This is the hard core of a robotic mower's free-running front wheel, 40,000 a year. Distances run inward along the axle from the tyre's outer face.

A soft tyre, 130 mm across and 48 wide, is moulded onto it. It turns on two 608 bearings (22 mm outside, 7 wide), one from 6 to 13 mm and one from 35 to 42 mm. A 12 x 22 x 5 mm lip seal follows inboard of the second. A round cap, 50 mm across, snaps on outside and rests 5 mm in; its inner bead is 44.8 mm across and lies 2.3 to 3.5 mm in. Behind the cap, leave room for a 15 mm washer and a screw head.

The wheel carries up to 46 N, with 28 N sideways at the ground. It should show five broad spokes, like the rear wheels. Expect mud, sun and hosing. Our tools have no collapsing cores.

Side load governs the hub: 28 N at 65 mm radius, over bearing centres 29 mm apart, puts 63 N on each bearing. The vertical load falls midway between them. The seats are 21.92 mm for a light press, with a 1.3 mm shoulder between them to set the spacing. The inner seat runs on to the wheel's end and takes the seal too.

I mould it in PP with 30% glass, in a black, UV-stabilised grade, since plain PP turns brittle in the sun: stiff enough to hold bearings, untroubled by water, and a soft PP-compatible tyre bonds to it. The rim is 115 mm across, about 3 mm thick, and joins the hub through a 3 mm web. Five closed pockets, 16 mm deep, leave the spokes standing and stiffen the web, and five ribs tie the pockets to the hub. Closed pockets also keep mud from coming through the wheel.

Five hooks hold the cap by 0.6 mm barbs. A window through the web under each barb lets a straight core form it.

The model, in CadQuery:

```python
"""Front wheel; z = 0 is the tyre's outer face and z runs outward along the axle, so the brief's distances are negative here."""

import math
import cadquery as cq

WALL = 3
FRONT_W = 48
SPOKES = 5
FRONT_RIM_R = 57.5
FRONT_BEAD_R = 51
FRONT_SPOKE_W = 18
FRONT_POCKET = 16
FRONT_CAP_R = 25
SPOKE_FACE = -5
CAP_CATCH = -2
CAP_WALL = 2
CAP_HOOK_W = 8
CAP_BARB = 0.6
BEARING_D = 22
BEARING_W = 7
BEARING_PRESS = 0.08
BEARING_SEATS = (-42, -13)


def outline_of(corners):
    """A sketch from (x, y) or (x, y, radius) corners."""
    points = [c[:2] for c in corners]
    outline = cq.Sketch().polygon(points + points[:1])
    for x, y, radius in (c for c in corners if c[2:]):
        outline = outline.reset().vertices(cq.NearestToPointSelector((x, y, 0))).fillet(radius)
    return outline.reset()


def around(tool, start=0):
    """Five copies of a tool about Z, the first turned by the start angle."""
    return cq.Workplane("XY").polarArray(0, start, 360, SPOKES).eachpoint(lambda loc: tool.val().moved(loc))


def pads(face, root, tip, draft):
    """Extrudes a face from the height root down to the height tip, narrowing by the draft, once between each two spokes."""
    pad = cq.Workplane(obj=cq.Solid.extrudeLinear(face, cq.Vector(0, 0, root - tip), draft))
    return around(pad.mirror("XY").translate((0, 0, root)), 180 / SPOKES)


def boss(d, root, tip, draft):
    """A round boss from the height root to the height tip, d across at its tip."""
    h = root - tip
    return cq.Workplane(obj=cq.Solid.makeCone(d / 2, d / 2 + h * math.tan(math.radians(draft)), h, cq.Vector(0, 0, tip)))


def turned(profile, angle=360):
    """Revolves (r, z) or (r, z, radius) corners about Z."""
    return cq.Workplane("XZ").placeSketch(outline_of(profile)).revolve(angle, (0, 0, 0), (0, 1, 0))


def pocket_outline(inner, outer, spoke_w, corner):
    """The opening between two spokes, which lies on the x axis."""
    opening = (
        cq.Sketch()
        .circle(outer)
        .circle(inner, mode="s")
        .parray(outer / 2, 180 / SPOKES, 360, SPOKES)
        .rect(outer + 2, spoke_w, mode="s")
        .reset()
        .clean()
    )
    face = opening.faces(">X").val()
    return face.fillet2D(corner, face.Vertices())


def spoke_pockets(wheel, inner, outer, spoke_w, depth, wall):
    """Sinks the five closed pockets that leave the spokes standing; their flanks have a step half way down."""
    step = SPOKE_FACE - depth / 2
    return (
        wheel
        .union(pads(pocket_outline(inner - wall, outer + wall, spoke_w - 2 * wall - 1, 2 + wall), SPOKE_FACE - 1, SPOKE_FACE - depth - wall, 4))
        .cut(pads(pocket_outline(inner, outer, spoke_w, 2), SPOKE_FACE + 0.01, step, 5))
        .cut(pads(pocket_outline(inner + depth / 20, outer - depth / 20, spoke_w + depth / 10 + 2.4, 1.5), step, SPOKE_FACE - depth, 2))
    )


def sectors(profile, radius, width):
    """One piece of a turned ring on each spoke, so wide at that radius."""
    angle = math.degrees(width / radius)
    return around(turned(profile, angle), -angle / 2)


def hook_windows(cap_r):
    """The windows under the hooks' barbs, which the hub cap hides."""
    stem = cap_r - CAP_WALL - CAP_BARB - 0.15
    return sectors([(stem, CAP_CATCH), (stem + 1.3, CAP_CATCH), (stem + 1.8, SPOKE_FACE - WALL - 1), (stem, SPOKE_FACE - WALL - 1)], cap_r, CAP_HOOK_W + 1)


def cap_hooks(wheel, cap_r):
    """Five hooks that the hub cap's bead snaps over."""
    tip = cap_r - CAP_WALL - 0.15
    hooks = sectors([(tip - 2.4, SPOKE_FACE - 1), (tip, SPOKE_FACE - 1), (tip, CAP_CATCH + 0.6), (tip - 1.1, CAP_CATCH + 3), (tip - 2, CAP_CATCH + 3)], cap_r, CAP_HOOK_W)
    return wheel.union(hooks).cut(hook_windows(cap_r))


def bead(radius):
    """The corners of the raised ring that ends the tyre's wall, from the tyre inward."""
    return [(radius, -WALL), (radius - 0.2, 0.5, 1.5), (radius - 3.4, 0.5, 1.5), (radius - 4.2, SPOKE_FACE)]


def make_front_wheel():
    back, (inner_seat, outer_seat), rim_end = SPOKE_FACE - WALL, BEARING_SEATS, -FRONT_W + 3
    wheel = turned([(BEARING_D / 2, SPOKE_FACE), (BEARING_D / 2, back), (FRONT_BEAD_R - 2, back), (FRONT_RIM_R - 3.2, back - 3), (FRONT_RIM_R - 2.8, rim_end), (FRONT_RIM_R - 0.4, rim_end),
                    (FRONT_RIM_R, -FRONT_W / 2), (FRONT_RIM_R - 0.3, -9, 4), (FRONT_BEAD_R + 1.5, -WALL - 0.5), *bead(FRONT_BEAD_R)])
    wheel = spoke_pockets(wheel, FRONT_CAP_R + 1, FRONT_BEAD_R - 5, FRONT_SPOKE_W, FRONT_POCKET, CAP_WALL)
    wheel = wheel.union(boss(BEARING_D + 4.6, back + 1, -FRONT_W, 0.6))
    rib = outline_of([(13, -1), (26, -1), (26, 1), (13, 1)]).faces().val()
    wheel = wheel.union(pads(rib, back + 1, SPOKE_FACE - FRONT_POCKET, 0.6))
    seat = (BEARING_D - BEARING_PRESS) / 2  # seats for two 608 bearings and a lip seal
    wheel = wheel.cut(turned([(0, 0), (seat + 0.5, 0), (seat + 0.5, SPOKE_FACE), (seat, SPOKE_FACE - 0.6), (seat, outer_seat), (seat - 1.3, outer_seat), (seat - 1.4, -FRONT_W / 2), (seat - 1.3, inner_seat + BEARING_W),
                              (seat, inner_seat + BEARING_W), (seat, -FRONT_W + 0.6), (seat + 0.5, -FRONT_W), (0, -FRONT_W)]))
    return cap_hooks(wheel, FRONT_CAP_R)


result = make_front_wheel()
```
